- Two of these hold the cable clamps under the turning floor of a patient positioner; 12 a year.
- Datum: the floor's turning axis, heights from the pit's bottom.
- Each hangs from a steel box beam that runs along y. The beam covers x -190 to -150, and its underside is at z 1,039.
- Each carries a clamp centred on x 0, z 1,015. The clamp has a flat back, 96 mm wide and 30 mm high, and two M5 screws 76 mm apart on its middle line.
- One clamp has its middle at y 0 and its back at y -22. The other has its middle at y -180 and its back at y -158: it sits upside down, facing the other way.
- Load: a fitter's pull of 200 N on the cables, in any direction.
- Indoors, dry.

A flat plate on edge does the job: S235, 8 mm thick, laser-cut, 238 mm long and 48 mm high. It runs under the beam's full 40 mm width, where it is welded, and ends flush with the clamp's far edge.

The height follows from the beam. Its underside is 24 mm above the clamp's middle, and the plate reaches the same distance below. That makes it symmetrical, so the same piece serves the upside-down clamp.

The worst pull is sideways, across the thin direction. 200 N at 150 mm from the beam gives 30 N m, and 30,000 / (48 x 8² / 6) = 59 MPa, which S235 takes easily. The two M5 threads go right through, which gives 1.6 diameters of thread and needs no nuts under the floor.

CAD program (FreeCAD, mm):

```python
"""Trunk outrigger. Reaches from under the floor's box beam to a clamp.
The origin is the middle of the clamp's back. X is the brief's x, Y is up (down at the upside-down clamp), and Z runs through the plate, away from the clamp"""

import FreeCAD as App
import Part
from FreeCAD import Vector

PLATE_T = 25
A2_Z = PLATE_T + 750
A2_SUNK = 360
FLOOR = A2_Z + A2_SUNK
TWIST_Z = (160, 1000)
TRUNK_CLAMP = (96, 22, 30)
TRUNK_SCREW_X = 38
OUTRIGGER_T = 8
LEGS = [(-290, -400), (290, -400), (-170, 540)]
PANEL_T = 8
GRID_T = 8
BEAM = (40, 80, 3)


def trunk_clamp_taps(thick):
    return [Part.makeCylinder(5 / 2, thick, Vector(s * TRUNK_SCREW_X, 0, 0)) for s in (-1, 1)]


GRID_Z = FLOOR - PANEL_T - GRID_T

clamp_z = TWIST_Z[1] + TRUNK_CLAMP[2] / 2
root, tip, half = LEGS[2][0] - BEAM[0] / 2, TRUNK_CLAMP[0] / 2, GRID_Z - BEAM[1] - clamp_z
p = Part.makeBox(tip - root, 2 * half, OUTRIGGER_T, Vector(root, -half, 0))
p = p.makeFillet(4, [e for e in p.Edges if e.BoundBox.ZLength > OUTRIGGER_T / 2])
p = p.cut(trunk_clamp_taps(OUTRIGGER_T))

result = p
Part.show(result)
```
